- One of two parallel members that join a robot tool's base plate to two long rails carrying the gripping arms.
- Datum: mid-length, on the centreline of the underside.
- Base plate below: M4 screws come up at 40 and 105 mm either way, on lines 7.5 mm either side of the centreline.
- Long rails, 32 mm wide, cross at right angles at ±135 mm, their undersides 32 mm above the plate. M4 screws come down 7 mm either side of each crossing's middle, on the same two lines.
- A 4 mm dowel from the plate passes up into each long rail at ±135 mm, on the centreline.
- Brackets and hose branches must be fixed, and moved, anywhere along the top and the outer side.
- In use the member stands upright and carries 122 N along its length.
- Dry, indoors. 40 a year.

Fixings that can move anywhere on several faces call for slots, and 40 pieces a year call for a profile that already exists. I take 32 x 32 mm slotted rail in 6063-T6, saw it to 340 mm and drill it in a jig. It ends 19 mm beyond the long rails.

Each face has two slots 15 mm apart, which puts them on the screw lines. Their mouths are 4.2 mm wide for M4, opening to 7 mm behind a 1.2 mm lip that holds the slot nuts. A cross-shaped hollow with a 16 mm core keeps the rail light.

The load runs along the slots, so screws alone would hold by friction only. If they slip, the dowels catch it: 61 N each on the lower face wall, 1.8 mm less the hole's 0.3 mm chamfer, is 61 / (4 x 1.5) = 10.2 MPa. Their holes are 4.2 mm and fall between the slots, over a 5 mm wide arm of the hollow, so the drill meets only the two face walls.

The model, in build123d:

```python
"""Cross rail, lying along X. The origin is the middle of its section, 16 mm above the brief's datum."""

from math import radians, tan
from typing import NamedTuple
from build123d import *

G18, G18_PITCH, G18_DRILL = 9.728, 0.907, 8.8  # ISO 228 G1/8
PITCH = {3: 0.5, 4: 0.7, 5: 0.8, 6: 1.0, G18: G18_PITCH}
PIN_LEAD = 0.3  # chamfer at the mouth of a pin's hole
RAIL, RAIL_CORNER = 32, 1.5
SLOT_OFFSET, SLOT_NECK = 7.5, 4.2
SLOT_LIP, SLOT_WIDTH, SLOT_WALL, SLOT_DEPTH = 1.2, 7, 4, 6.3  # an M4 screw reaches 5.2 in, and has 0.8 to go to the flanks
VOID_ARM, VOID_REACH, VOID_CORE = 2.5, 14.2, 8  # cross-shaped hollow
LONG_Y = 135
CROSS_LENGTH = 340
FRAME_DOWEL_HOLE = 4.2
Z = Vector(0, 0, 1)
CUT = Mode.SUBTRACT


class Drilled(NamedTuple):
    """A hole from a point on a face. kind: drill (pointed), flat, or ream or tap (over `length`)."""

    at: tuple
    along: Vector
    d: float
    depth: float
    kind: str = "drill"
    length: float = 0
    lead: float = 0
    pitch: float = 0
    point: float = 140

    @property
    def step(self):
        return self.pitch or PITCH[self.d]

    @property
    def pilot(self):
        if self.kind == "tap":
            return G18_DRILL if self.d == G18 else round(self.d - self.step, 2)
        return round(20 * (self.d - {"ream": 0.1 if self.d < 4 else 0.2}.get(self.kind, 0))) / 20


def outline(points, plane=Plane.XY):
    """A closed sketch through points (u, v), or (u, v, radius) where the corner is round."""
    with BuildSketch(plane) as sketch:
        with BuildLine():
            Polyline(*[p[:2] for p in points], close=True)
        make_face()
        for u, v, radius in (p for p in points if len(p) == 3):
            fillet(sketch.vertices().sort_by_distance((u, v, 0))[0], radius)
    return sketch.sketch


def turn(points, at=(0, 0, 0), along=Z, mode=Mode.ADD):
    """Revolves a half section (radius, height) about an axis."""
    seat = Plane(at, z_dir=along)
    revolve(outline(points, Plane(origin=at, x_dir=seat.x_dir, z_dir=-seat.y_dir)), Axis(at, along), mode=mode)


def drill(holes):
    for h in holes:
        r, core = h.d / 2, h.pilot / 2
        mouth = [(0, 0), (r + h.lead, 0), (r, h.lead)] if h.lead else [(0, 0), (r, 0)]
        wall = [(r, h.length), (core, h.length), (core, h.depth)] if 0 < h.length < h.depth else [(r, h.depth)]
        point = 0 if h.kind == "flat" or h.length == h.depth else core / tan(radians(h.point / 2))
        turn(mouth + wall + [(0, h.depth + point)], h.at, h.along, CUT)


def rail_section():
    half, flank = RAIL / 2, SLOT_WIDTH / 2 - (SLOT_DEPTH - SLOT_WALL)
    side = [(SLOT_NECK / 2, 0), (SLOT_NECK / 2, SLOT_LIP), (SLOT_WIDTH / 2, SLOT_LIP), (SLOT_WIDTH / 2, SLOT_WALL), (flank, SLOT_DEPTH)]
    slot = [(u, half - v) for u, v in side] + [(-u, half - v) for u, v in reversed(side)]
    with BuildSketch() as section:
        RectangleRounded(RAIL, RAIL, RAIL_CORNER)
        for quarter in range(4):
            for offset in (-SLOT_OFFSET, SLOT_OFFSET):
                Polygon(*[(u + offset, v) for u, v in reversed(slot)], align=None, rotation=90 * quarter, mode=CUT)
        for angle in (0, 90):
            RectangleRounded(2 * VOID_REACH, 2 * VOID_ARM, 1, rotation=angle, mode=CUT)
        Circle(VOID_CORE, mode=CUT)
    return section.sketch


CROSS_RAIL_DOWELS = [Drilled((sx * LONG_Y, 0, -RAIL / 2), Z, FRAME_DOWEL_HOLE, RAIL + 1, lead=PIN_LEAD) for sx in (-1, 1)]

with BuildPart() as rail:
    extrude(Plane.YZ * rail_section(), CROSS_LENGTH / 2, both=True)
    drill(CROSS_RAIL_DOWELS)

result = rail.part
```
